- Cross pin on which a drone arm's latch pulls and swings.
- It turns in a plain 9.6 mm bore through an aluminium rib 28 mm wide.
- Two M5 screws run past the rib, one on each side, 20 mm from its middle. They pull square to the pin, each through a stack of spring washers of 5.3 mm bore that must sit flat on it.
- Pull: up to 2 kN a screw as the latch passes centre, 1.7 kN when shut.
- The pin swings about 65° each time an arm is folded, by hand, in dirt and rain.
- It must stay in the rib once the screws are in.
- 600 a year.

The two screws bend the pin over the rib. If the rib bears evenly, the moment in the middle is 2,000 × (20 − 7) = 26,000 N mm. A 9.525 mm round has a modulus of 85 mm³, so the stress is about 306 MPa. That calls for alloy steel, and 42CrMo4 bright bar runs in the 9.6 mm bore without turning.

So the pin is sawn bar, 52 mm long. From 14.2 mm off the middle, each end has a flat 3.5 mm from the axis, where the washers sit square to the pull. A 5.5 mm hole through each flat passes its M5 screw.

The full round between the flats is 28.4 mm long, just more than the rib, so the bore bears on full round over nearly its whole length. The screws themselves keep the pin from sliding out, and no clip or head is needed. Nickel plating protects it against rain and wear.

The model, in CadQuery:

```python
"""Anchor pin. Turns in the socket's rib; the bail screws pull on it through their springs."""

import cadquery as cq

SIDES = (-1, 1)
LATCH_HALF = 14
BAIL_D = 9.525
BAIL_FLAT = 3.5
BAIL_HALF = 20
BAIL_PIN_L = 52
CLEAR = {3: 3.4, 4: 4.5, 5: 5.5, 6: 6.6, 8: 9}

hole = CLEAR[5]

pin = cq.Workplane("XY").circle(BAIL_D / 2).extrude(BAIL_PIN_L / 2, both=True)

for s in SIDES:
    flat = cq.Workplane("XY").box(BAIL_D, 2 * BAIL_D, BAIL_PIN_L, centered=(False, True, True))
    pin = pin.cut(flat.translate((BAIL_FLAT, 0, s * (LATCH_HALF + 0.2 + BAIL_PIN_L / 2))))

holes = (
    cq.Workplane("YZ")
    .pushPoints([(0, s * BAIL_HALF) for s in SIDES])
    .circle(hole / 2)
    .extrude(BAIL_D, both=True)
)
pin = pin.cut(holes)

result = pin
```
